- Carries an M10 × 1.5 wire insert on its thread and winds it into a hole. Datum: nose face and axis.
- Driver: ISO 1173 form E 6.3 holder.
- Two nuts, M10 × 1.5 - 6H, 20.5 mm long together; their front face must reach 26 mm.
- A blade 1.6 mm thick swings 5° in a plane through the axis, from 1.0 to 23.8 mm, and 0.2 mm further forward when pressed. Within 3 mm of the axis its front is at 1.8 mm. It reaches 0.8 mm past the axis. On its centreline a thread groove must lie at 4 mm.
- Blade pivot: coiled spring pin 2 × 6 at 13.8 mm, 1.5 mm off the axis toward the blade's open side, ends below the thread.
- Blade spring: 1.4 mm outside, at 8 mm, its foot 2.8 mm past the axis.
- 1 Nm drive, 500 N thrust; chips and oil.
- At most 90 mm long; 2,000 a year.

One bar of 42CrMo4 makes thread, barrel and shank, hardened to 46 HRC and blackened. Turning comes first, with a vee at 46.8 mm where the threading tool is drawn out, at the start of the 9.95 mm barrel. The nose is chamfered to 7.5 mm, below the 8.1 mm root, so the insert starts easily.

The slot is milled 1.7 mm wide, which leaves the blade 0.1 mm of play after hardening. It runs from 0.9 to 25.4 mm with the round ends a cutter leaves. A shallower recess from 0.6 mm squares the front for the blade's forward tip. The slot is timed from the thread, so that a groove crosses it at 4 mm.

A 1.5 mm pocket goes 2 mm below the slot floor and leaves 1.15 mm to the thread root. The pin hole is spotted to 3 mm at both ends, through the crests.

At 1 Nm the shank's 4.75 mm ball groove sees 16 × 1000 / (π × 4.75³) = 48 MPa.

CAD program (CadQuery, mm):

```python
"""Mandrel."""

from math import cos, radians, tan
import cadquery as cq

LENGTH = 80
NOSE_D = 7.5
PITCH = 1.5
BODY_D, ROOT_D = 9.95, 8.1  # barrel and crests are turned in one pass, within 6g (9.73 to 9.97)
ROOT_FLAT, THREAD_ANGLE = 0.25, 60
THREAD_END = 47
NECK_Z, NECK_DEPTH = 46.8, 0.5  # vee between thread and barrel
BARREL_END, BARREL_CHAMFER = 62.5, 0.5
SHANK_AF, SHANK_D = 6.35, 7.1  # ISO 1173 E 6.3 bit shank
GROOVE_D, GROOVE_R, GROOVE_Z = 4.75, 2.4, LENGTH - 9.5  # ISO 1173 E 6.3 ball groove
END_D, END_CHAMFER = 4.7, 1
SLOT_W, SLOT_START = 1.7, 0.9  # 0.1 over the blade, so that it swings freely after the quench
SLOT_L, SLOT_FLOOR = 24.5, -0.8  # blind slot; the nuts pass over its rear end
RECESS_START, RECESS_L, RECESS_R, RECESS_FLOOR = 0.6, 2, 0.5, 2  # squares the slot's end for the blade's forward tip
PIN_X, PIN_Z = 1.5, 13.8
SPOT_D, SPOT_Y, SPOT_ANGLE = 3, 3.6, 118  # drill spot at each end of the pin hole
PIN_D = 2
SPRING_Z, POCKET_D, POCKET_FLOOR = 8, 1.5, -2.8  # spring pocket, clear of the slot's walls
HOOK_Z = 4


def mandrel_outline():
    """Radius and z of the turned outline, from the nose to the shank's end."""
    r = BODY_D / 2
    return [(NOSE_D / 2, 0), (r, r - NOSE_D / 2),
            (r, NECK_Z - NECK_DEPTH), (r - NECK_DEPTH, NECK_Z), (r, NECK_Z + NECK_DEPTH),
            (r, BARREL_END - BARREL_CHAMFER), (r - BARREL_CHAMFER, BARREL_END),
            (SHANK_D / 2, BARREL_END), (SHANK_D / 2, LENGTH - END_CHAMFER), (END_D / 2, LENGTH)]


def thread_groove(height):
    """The thread's groove from z = 0, where it lies on +x, up to this height."""
    rim = BODY_D / 2 + 0.1
    mouth = ROOT_FLAT / 2 + (rim - ROOT_D / 2) * tan(radians(THREAD_ANGLE / 2))
    path = cq.Wire.makeHelix(PITCH, height, ROOT_D / 2)
    return (
        cq.Workplane("XZ")
        .polyline([(ROOT_D / 2, -ROOT_FLAT / 2), (rim, -mouth), (rim, mouth), (ROOT_D / 2, ROOT_FLAT / 2)])
        .close()
        .sweep(cq.Workplane(obj=path), isFrenet=True)
    )


start = HOOK_Z - 3 * PITCH
turns, rest = divmod(THREAD_END - start, PITCH)
full_turn, last_turn = thread_groove(PITCH), thread_groove(rest)

mandrel = (
    cq.Workplane("XZ")
    .polyline([(0, 0), *mandrel_outline(), (0, LENGTH)])
    .close()
    .revolve(360, (0, 0), (0, 1))
)
ball_groove = (
    cq.Workplane("XZ")
    .moveTo(GROOVE_D / 2 + GROOVE_R, GROOVE_Z)
    .circle(GROOVE_R)
    .revolve(360, (0, 0), (0, 1))
)
mandrel = mandrel.cut(ball_groove)

# Shank flats
flats = (
    cq.Workplane("XY", origin=(0, 0, BARREL_END))
    .circle(BODY_D / 2)
    .polygon(6, SHANK_AF / cos(radians(30)))
    .extrude(LENGTH - BARREL_END)
)
mandrel = mandrel.cut(flats)

# Thread that carries the insert's wire
for turn in range(int(turns)):
    mandrel = mandrel.cut(full_turn.translate((0, 0, start + turn * PITCH)))
mandrel = mandrel.cut(last_turn.translate((0, 0, THREAD_END - rest)))

# Blade slot
slot = (
    cq.Workplane("YZ", origin=(SLOT_FLOOR, 0, SLOT_START + SLOT_L / 2))
    .slot2D(SLOT_L, SLOT_W, 90)
    .extrude(BODY_D)
)
recess = (
    cq.Workplane("YZ", origin=(RECESS_FLOOR, 0, RECESS_START + RECESS_L / 2))
    .rect(SLOT_W, RECESS_L)
    .extrude(BODY_D)
    .edges("|X")
    .fillet(RECESS_R)
)
mandrel = mandrel.cut(slot).cut(recess)

# Spring pocket
pocket = (
    cq.Workplane("YZ", origin=(POCKET_FLOOR, 0, SPRING_Z))
    .circle(POCKET_D / 2)
    .extrude(SLOT_FLOOR - POCKET_FLOOR)
)
mandrel = mandrel.cut(pocket)

# Pin hole, spotted through the crests at both ends
cone = (SPOT_D - PIN_D) / 2 / tan(radians(SPOT_ANGLE / 2))
pin_hole = (
    cq.Workplane("XY", origin=(PIN_X, 0, PIN_Z))
    .polyline([(0, 0), (PIN_D / 2, 0), (PIN_D / 2, SPOT_Y - cone), (SPOT_D / 2, SPOT_Y),
               (SPOT_D / 2, BODY_D), (0, BODY_D)])
    .close()
    .revolve(360, (0, 0), (0, 1))
    .mirror("XZ", union=True)
)
mandrel = mandrel.cut(pin_hole)

result = mandrel
```
